Please put something resilient between a small circulating pump and the steel floor of its case, to soften the hum. The pump weighs 0.52 kg and moves warm water at 8 L/min. Its foot is flat, 64 by 49 mm, with four M4 threads, 8 mm deep, at ±26 and ±17.5 mm from the foot's middle. Screws 10 mm long come up through the 1.5 mm floor. The pump's axis is 39.5 mm above its foot, and its 12.7 mm inlet tail reaches out through a 22 mm hole in the rear wall, centred 42.5 mm above the floor's upper face. A 19 mm hose is pushed onto the tail outside, and ends 1 mm behind the wall. The bay may get wet if a joint drips. We need 120 a year.

The hole in the rear wall gives the thickness. It is centred 42.5 mm above the floor and the pump's axis is 39.5 mm above its foot, so a 3 mm pad brings the inlet tail to the middle with (22 − 12.7) / 2 = 4.65 mm all round. It also leaves 10 − 1.5 − 3 = 5.5 mm of screw in the pump's threads.

I use NBR sheet, which bears warm water, cut to 64 × 50 mm with 3 mm corners. That supports all of the foot but its extreme corners. Four 4.5 mm holes at ±26 and ±17.5 mm pass the screws without gripping them. There is nothing to mould.

The screws still join pump and floor, so some hum will pass through them. They should be set with thread lock and only lightly tightened, because a pad that is squeezed flat no longer isolates.

CAD program (CadQuery, mm):

```python
"""Pump pad. z = 0 is its lower face, on the floor; y points to the rear wall. The origin lies under the pump's impeller, 52.5 behind the middle of the pad and of the pump's foot."""

import cadquery as cq

SIDES = (1, -1)
CLEAR = {3: 3.4, 4: 4.5, 5: 5.5}
PUMP_HOLES = [(s * 26, y) for s in SIDES for y in (-70, -35)]
PUMP_PAD = (64, 50)
PUMP_PAD_T = 3

pad = (
    cq.Workplane("XY")
    .center(0, (PUMP_HOLES[0][1] + PUMP_HOLES[1][1]) / 2)
    .rect(*PUMP_PAD)
    .extrude(PUMP_PAD_T)
    .edges("|Z")
    .fillet(3)
)
holes = cq.Workplane("XY").pushPoints(PUMP_HOLES).circle(CLEAR[4] / 2).extrude(PUMP_PAD_T)

result = pad.cut(holes)
```
